The housing of a drone's laser rangefinder turns on a hollow neck, through ±180° at 180°/s. Datum, in mm: x and y from the scan axis, nose toward −y; z above the ground.

- Neck: 6.0 across, up to z 90.3, with two flats 4.6 apart from z 87.5 to 89.2, facing ±x. It drives the housing with up to 25 mN m and brings the cable up inside.
- Below: a fixed stand, top at z 87.3, with a rubbing ring 8 across up to z 87.52.
- Rangefinder: 20 wide, 10.4 high, y −10.1 to 7.4, centred at z 95.05; over the neck it reaches down only to z 91. It is fixed to a front plate.
- Front plate: 24.2 x 12.8 with 3 mm corners, y −10.4 to −9.2, glued into the housing. Its tongue, 4.5 wide, runs back to the neck from a lip 6 wide that reaches down to z 87.48.
- Outdoors in the wind, handled when the turret is taken off.
- 30,000 a year.

I need a light box that locks onto the neck without a screw, since there is no room for one beside the rangefinder. It is a PC-ABS moulding, 26.6 x 15.2 x 20.7 mm, open in front and painted. Walls of 1.5 mm leave 23.6 x 12.2 mm inside at the front.

A slot runs through the floor from the front edge to 3 mm behind the scan axis, 4.66 mm wide after its first 1.3 mm. That leaves 0.03 mm beside each flat, which a coat of paint would fill. So the box is sprayed on a soft holder that closes its open front as the plate does, with a tongue that fills the slot to its end. The slot's sides stay bare, and so does the step to which the plate is glued. The housing slides over the neck's flats until the slot's end meets it. The flats then turn the housing, and the full round of the neck above them keeps it from lifting. The front plate's tongue fills the slot ahead of the neck, so the housing can't slide off again.

The front rim is stepped to take the plate flush. The box narrows by 1° toward its back, which lets it leave the mould and lifts its floor slightly off the stand.

The part in CadQuery (millimetres):

```python
"""Turret head."""

import cadquery as cq

DRAFT = 1.0
PEDESTAL_TOP = 87.3
HEAD_W, HEAD_H, HEAD_Y, HEAD_R, HEAD_EDGE = 26.6, 15.2, (-10.5, 10.2), 4.2, 0.6
HEAD_Z = PEDESTAL_TOP + 0.15
GEAR_NECK = 6.0
NECK_FLATS, HEAD_WALL, HEAD_RIM = 4.6, 1.5, 1.15


def head_section(wall=0.0):
    """The head's rounded outline, moved inward by wall."""
    return (
        cq.Sketch()
        .rect(HEAD_H - 2 * wall, HEAD_W - 2 * wall)
        .vertices()
        .fillet(HEAD_R - wall)
        .reset()
    )


def prism(section, y0, y1, taper=DRAFT):
    """The outline at y0, extruded to y1 and narrowing on its way by the draft."""
    return (
        cq.Workplane("ZX", origin=(0, y0, HEAD_Z + HEAD_H / 2))
        .placeSketch(section)
        .extrude(y1 - y0, taper=taper)
    )


def slot(width, y0, y1):
    return cq.Workplane("XY", origin=(0, y0, HEAD_Z - 1)).box(
        width, y1 - y0, 3, centered=(True, False, False)
    )


front, back = HEAD_Y
head = (
    prism(head_section(), front, back)
    .faces(">Y").edges().fillet(1.3)
    .faces("<Y").edges().fillet(HEAD_EDGE)
)

cavity = (
    prism(head_section(HEAD_WALL), front - 0.01, back - HEAD_WALL)
    .faces(">Y").edges().fillet(HEAD_WALL / 2)
)
rim = prism(head_section(HEAD_RIM), front - 0.1, front + 1.3, 0)
head = head.cut(cavity).cut(rim)

# slot for the neck, masked for painting
head = head.cut(slot(NECK_FLATS + 0.06, front + 1.3, GEAR_NECK / 2 + 0.05))
head = head.cut(slot(GEAR_NECK + 0.2, front - 1, front + 1.31))

result = head
```
